A crop-spraying drone needs a liquid container under its frame. Datum: the centre of the frame plate's underside; y rearward, depths downward.

- Hold 20 litres. At a 2 g landing the contents weigh 400 N.
- Two foam pads, 10 mm thick and 40 x 200 mm, lie under the plate at 54 mm each side and should be squeezed.
- Two metal straps carry it from below, 97 mm each side. They hang at y = ±218.5, 25 mm down, and can follow its shape.
- Leg clamps reach 25 mm down, from 187 mm to 223 mm in front and behind, 93 to 101 mm each side. Between them a tube crosses at y = ±205, its underside 22 mm down. It is 19 mm thick, and from 146 mm each side it bends down into the legs at a radius of 76 mm.
- Rail joints leave 212 mm each side, from 161 mm to 200 mm in front and behind. The rails between them leave 217 mm. The pump begins 360 mm down.
- The filler neck, with a 62 mm spigot and 74 mm flange, must stand behind the plate's edge at y = 250.
- An outlet, a level sensor and an air valve each need an 18 mm hole.
- It must drain fully. Farm chemicals. 100 a year.

A closed hollow body at 100 a year points to rotational moulding in HDPE. The tool is cheap beside a blow mould, and the plastic stands the chemicals. The wall is 2.5 mm, with 9 mm outside rounds.

The floor falls 30.7 degrees to a sump at the rear, and chines raise its sides, so the last liquid runs to the sump. On a flat sump each millimetre left standing would be 0.02 litre, and the tank would not drain fully. So both halves of the sump fall 2 degrees to the middle, about 7 mm from the far corners. The outlet's hole is there, at y = 182, in a round flat seat 1 mm deeper, to which its port is welded. The sensor's hole is 40 mm to one side, and its port is welded square to the floor. An outlet as far from the middle would leave 1.4 mm standing. The air valve's hole is in the roof.

The sump is deepened in the middle rather than raised at its corners, which adds 0.1 litre. Compared with a flat sump 225 mm down, the straps' designer is asked to lay their level run 5 mm lower, at 230 mm. The hoses' designer is asked to take the outlet's elbow 40 mm inward, to the middle, and 9 mm lower, and the sensor 7 mm lower. The pump begins 126 mm under the outlet's seat.

The roof lies 6.6 mm under the plate and squeezes the 10 mm pads by a third. The rear wall leans forward at the top to miss the leg clamps and the bends of the cross tube. At 416 mm wide, the body clears the rail joints by 4 mm each side. Rotational moulding holds about 1%, which is 2 mm each side here, so at least 2 mm remain. At 422 mm wide the gap would be only 1 mm, and some tanks would foul the joints by up to 1 mm. That wider body with a flat sump would hold some 20.3 litres. The narrower one costs 0.2 litre and the deeper sump gives back 0.1, so some 20.2 litres remain.

A spout 96 mm wide passes 2 mm under the rear cross tube and brings the filler to y = 305. Shallow ribs, 4 mm deep, stiffen floor and roof across their middles.

CAD program (CadQuery, mm):

```python
"""Tank. The origin lies midway between the frame's two plates, 24.9 mm above the brief's datum, the lower plate's underside; z points up."""

import math
import cadquery as cq

PLATE_T = 1.9
GAP = 46  # between the plates
PLATE_Z = GAP / 2 + PLATE_T
LEG_CLAMP_H = 25
TANK_WALL, TANK_ROUND, TANK_HOLLOW = 2.5, 9, 3
TANK_RIB_Y, TANK_RIB_R, TANK_RIB = 10, 40, 4  # a shallow rib across floor and roof
TANK_TOP, TANK_BOTTOM, TANK_FRONT, TANK_REAR, TANK_HALF = -31.5, -258, -165, 207, 208  # 4 mm from the rail joints
TANK_FALL = 2  # both halves of the sump fall to the middle, which lies at TANK_BOTTOM
TANK_SEAT_R, TANK_SEAT = 15, 1  # a flat for the outlet's port, so much deeper than the sump
TANK_ROOF_TO, TANK_SHOULDER = 179, -120  # the rear wall leans forward to miss the rear cross tube and its clamps
TANK_SLOPE, TANK_CHINE, TANK_CHINE_RISE = 30.7, 346, 1.57  # the floor falls to the rear, and its sides rise in two chines
SPOUT_HALF, SPOUT_TOP, SPOUT_TO, SPOUT_H, SPOUT_FALL = 48, -49, 352, 40, 30  # it brings the filler out behind the frame
FILLER_Y = 305
FILLER_SPIGOT_D = 62
TANK_PORT_X = 40
TANK_PORT_Y = 182
PORT_SPIGOT_D = 18
TANK_VENT_AT = (-170, 130)  # the air leaves here once the spout is under the liquid
SLING_Z = -PLATE_Z - LEG_CLAMP_H
SLING_KNEE = -198


def tan(degrees):
    return math.tan(math.radians(degrees))


def cos(degrees):
    return math.cos(math.radians(degrees))


TANK_PORTS = [(-TANK_PORT_X, TANK_PORT_Y), (0, TANK_PORT_Y)]  # the level sensor, and the outlet at the lowest place


def half_space(origin, normal):
    """A block large enough to hold all of the tank on the normal's side of a plane."""
    x_dir = normal.cross(cq.Vector(0, 1, 0))
    return cq.Workplane(cq.Plane(origin, x_dir, normal)).rect(2000, 2000).extrude(1000)


def tank_blank(profile, half, inset):
    """A side view drawn across, set in by inset."""
    blank = cq.Workplane("YZ").polyline(profile).close()
    if inset:
        blank = blank.offset2D(-inset, "intersection")
    return blank.extrude(half - inset, both=True)


def tank_body(inset):
    """The hull with its sloping floor and chines, and the spout behind it."""
    floor_z = lambda y: SLING_Z - (y - SLING_KNEE) * tan(TANK_SLOPE)
    root, sill = TANK_ROOF_TO - 2 * TANK_ROUND, SPOUT_TOP - SPOUT_H
    spout = tank_blank(
        [(root, sill - (SPOUT_TO - root) * tan(SPOUT_FALL)), (SPOUT_TO, sill), (SPOUT_TO, SPOUT_TOP), (root, SPOUT_TOP)],
        SPOUT_HALF, inset,
    ).edges().fillet(TANK_ROUND - inset)

    tank = tank_blank(
        [(TANK_FRONT, floor_z(TANK_FRONT)), (TANK_REAR, floor_z(TANK_REAR)), (TANK_REAR, TANK_SHOULDER), (TANK_ROOF_TO, TANK_TOP),
         (TANK_FRONT, TANK_TOP)],
        TANK_HALF, inset,
    )
    for side in (-1, 1):
        inward = cq.Vector(-side, 1, TANK_CHINE_RISE).normalized()
        tank = tank.intersect(half_space(cq.Vector(side * TANK_CHINE, 0, -PLATE_Z) + inward * inset, inward))
    # the sump falls from one side right across; the hull is then cut at the middle and mirrored
    up = cq.Vector(-tan(TANK_FALL), 0, 1).normalized()
    tank = tank.intersect(half_space(cq.Vector(0, 0, TANK_BOTTOM) + up * inset, up))
    tank = tank.edges().fillet(TANK_ROUND - inset)
    tank = tank.intersect(half_space(cq.Vector(0, 0, 0), cq.Vector(1, 0, 0)))
    tank = tank.union(tank.mirror("YZ"))

    # the hollow where the spout leaves the rear wall
    joint = cq.selectors.BoxSelector(
        (-SPOUT_HALF - 1, TANK_ROOF_TO + 1, -200), (SPOUT_HALF + 1, TANK_REAR + 1, SPOUT_TOP + 1), boundingbox=True
    )
    tank = tank.union(spout).edges(joint).fillet(TANK_HOLLOW + inset)

    off = TANK_RIB_R - TANK_RIB
    ribs = (
        cq.Workplane("YZ")
        .pushPoints([(TANK_RIB_Y, TANK_TOP + off), (TANK_RIB_Y, floor_z(TANK_RIB_Y) - off / cos(TANK_SLOPE))])
        .circle(TANK_RIB_R + inset)
        .extrude(1.5 * TANK_HALF, both=True)
    )
    seat = (
        cq.Workplane("XY", origin=(0, TANK_PORT_Y, TANK_BOTTOM - TANK_SEAT + inset))
        .circle(TANK_SEAT_R - inset)
        .extrude(3 * TANK_WALL)
    )
    return tank.cut(ribs).union(seat)


filler = (
    cq.Workplane("XY", origin=(0, FILLER_Y, SPOUT_TOP))
    .circle(FILLER_SPIGOT_D / 2)
    .extrude(2 * TANK_WALL, both=True)
)
ports = (
    cq.Workplane("XY", origin=(0, 0, TANK_BOTTOM))
    .pushPoints(TANK_PORTS)
    .circle(PORT_SPIGOT_D / 2)
    .extrude(2 * TANK_WALL, both=True)
)
vent = (
    cq.Workplane("XY", origin=(*TANK_VENT_AT, TANK_TOP))
    .circle(PORT_SPIGOT_D / 2)
    .extrude(2 * TANK_WALL, both=True)
)

result = tank_body(0).cut(tank_body(TANK_WALL)).cut(filler).cut(ports).cut(vent)
```
